Design the lid that closes the resolver chamber of a small servo motor against dust and water jets, and that comes off for service. It meets a flat aluminium face, 50 mm wide, from 25 mm below the motor's axis to 30 mm above it, with the lower corners turned to 60 mm. From that axis: the chamber is a 36.86 mm bore, pockets beside it reach 22.2 mm toward the edges and hold screw heads that stand 0.1 mm above the face, and four M3 threads stand on a 35 mm square. The resolver ends 3.5 mm below the face; its three clamps lie in the pockets and reach in over the bore, and with their washers they end 1.5 mm below the face. The clamps' screws, with heads 4 mm across, stand 20.6 mm from the axis in pockets 5.7 mm wide: 20 degrees above level on both sides, and 20 degrees to the right of straight down, seen from behind. An 8 mm channel for the resolver's leads opens beside the bore, 9 mm to the left of the axis and 18 mm above it. Four sunk screws that hold the chamber's body to the motor lie in 5 mm holes, 21.5 mm to either side of the axis and 14 mm above and below it; water can reach these holes from the joint at their far end, so the seal must part them from the chamber. The seal is a sheet of closed-cell silicone sponge, 2 mm thick, that wants about a third of its thickness squeezed out. Nothing but the seal's push and a knock in handling loads the lid. Yearly need: 1,500.

Screws that squeeze a soft gasket directly would leave the joint to the fitter's feel. So the sponge lies in a recess 1.25 mm deep, and the lid stops metal on metal with the 2 mm sheet squeezed by 37.5%. A 0.8 mm rim outside and a small boss round each screw hole carry the contact.

The lid is 4.5 mm thick, milled from 6061-T6 plate in two set-ups; at this volume a die would not pay. The recess is 48.4 mm wide, so the sponge reaches past the pockets at 22.2 mm. Between an upper pocket and the sunk screw next to it, the sponge has 1.9 mm of face to seal on.

In the middle a 36.76 mm spigot stands 1.2 mm proud and centres the lid in the chamber with 0.1 mm of play. It ends 0.3 mm short of the clamps' washers, and passes their screw heads with 0.2 mm to spare. Screw heads sink 2.5 mm into the back, which leaves 2 mm of metal under them.

The part in CadQuery (millimetres):

```python
"""Rear cover."""

import cadquery as cq

EDGE = 0.3
BODY = 50
CORNER_D = 60
COVER_T = 4.5
COVER_SPIGOT_H, COVER_PLAY = 1.2, 0.1
RECESS = 1.25
RECESS_W = 48.4
RECESS_D = 52
RECESS_CORNER_R = 1.6
BOSS_R = 2.7
M3 = (3, 0.5, 3.4)
COUNTERBORE_D = 6.5
COVER_SINK = 2.5
COVER_SCREW_PITCH = 35
RESOLVER_SEAT = 36.86


def corners(a, b):
    return [(a, b), (-a, b), (-a, -b), (a, -b)]


COVER_SCREWS = corners(COVER_SCREW_PITCH / 2, COVER_SCREW_PITCH / 2)


def body():
    return (
        cq.Workplane("XY")
        .rect(BODY, BODY)
        .extrude(-COVER_T)
        .intersect(cq.Workplane("XY").circle(CORNER_D / 2).extrude(-COVER_T))
    )


COVER_SPIGOT_D = RESOLVER_SEAT - COVER_PLAY


def recess():
    """The gasket's room in the cover: round the lead channel and the clamp pockets, and inside the screws."""
    return (
        cq.Workplane("XY")
        .rect(RECESS_W, RECESS_W)
        .extrude(-RECESS)
        .intersect(cq.Workplane("XY").circle(RECESS_D / 2).extrude(-RECESS))
        .cut(cq.Workplane("XY").pushPoints(COVER_SCREWS).circle(BOSS_R).extrude(-RECESS))
        .edges("|Z")
        .fillet(RECESS_CORNER_R)
    )


spigot = (
    cq.Workplane("XY", origin=(0, 0, -RECESS))
    .circle(COVER_SPIGOT_D / 2)
    .extrude(RECESS + COVER_SPIGOT_H)
)

cover = (
    body()
    .cut(recess())
    .union(spigot)
    .faces(">Z")
    .edges()
    .chamfer(EDGE)
    .faces("<Z")
    .workplane(origin=(0, 0, 0))
    .pushPoints(COVER_SCREWS)
    .cboreHole(M3[2], COUNTERBORE_D, COVER_SINK)
    .faces("<Z")
    .edges("%CIRCLE")
    .edges(cq.selectors.RadiusNthSelector(0))
    .chamfer(EDGE)
)

result = cover
```
